Six of these form the open cage of a hand-turned hose reel, so we need 720 a year. The cage holds 25 m of 20 mm hose, 17.5 kg, which is pulled out through the front. Radii are from the reel's axis, and z runs forward from the hub disc's rear face.

Each one joins four things for good: the hub disc, 4.8 mm thick, in an edge slot 8.1 mm wide whose floor is centred on radius 114; and three rings of 7.9 mm rod, with mean radii of 253 and 149 at z 209, and 315 at z -20. It also passes a round notch of 5 mm radius in a cover, at radius 114 and z 79.

Stay within radius 375, for doorways, and ahead of z -40, to clear the frame and its fittings. Take a third of the coil's weight on one piece, at z 95. It gets wet and muddy, and the hose rubs on it.

One rod can make the whole outline of the coil's room, so I bend it rather than weld it from pieces. Rod of 7.94 mm in 304 fits the disc's slot, stands the wet and has no edge to cut the hose.

From the front ring it runs out to radius 333, back to z -12, in to radius 114, forward through disc and cover, and then flares out to the inner ring. That leaves 213 mm of width between the rod's faces, and an outside radius of 337. The rear leg at z -12 just touches the rear ring.

A third of the coil, 57 N, acts 107 mm ahead of that leg: 6.1 N m on a section modulus of 49 mm³ is 124 MPa, before the front rings help. All four bends lie in one plane and share a 12 mm radius, so one tool makes them. Both ends butt on their rings for the weld.

The part in CadQuery (millimetres):

```python
"""Spoke. Here z = 0 lies 79 mm behind the hub disc's rear face, on the reel's axis."""

import cadquery as cq

ROD = 7.938
SPOKE_BEND = 12
CAGE_R, CAGE_BACK, CAGE_FRONT, FRONT_RING_R, INNER_RING_R, STRUT_R, STRUT_END = 333, 67, 288, 253, 149, 114, 247
_flare = cq.Vector(INNER_RING_R - STRUT_R, 0, CAGE_FRONT - STRUT_END).normalized()
SPOKE_PATH = [cq.Vector(FRONT_RING_R + ROD / 2, 0, CAGE_FRONT), cq.Vector(CAGE_R, 0, CAGE_FRONT), cq.Vector(CAGE_R, 0, CAGE_BACK), cq.Vector(STRUT_R, 0, CAGE_BACK),
              cq.Vector(STRUT_R, 0, STRUT_END), cq.Vector(INNER_RING_R, 0, CAGE_FRONT) - _flare * (ROD / 2)]

path = cq.Wire.makePolygon(SPOKE_PATH).fillet(SPOKE_BEND)
spoke = cq.Workplane("YZ", origin=SPOKE_PATH[0].toTuple()).circle(ROD / 2).sweep(path)

result = spoke
```
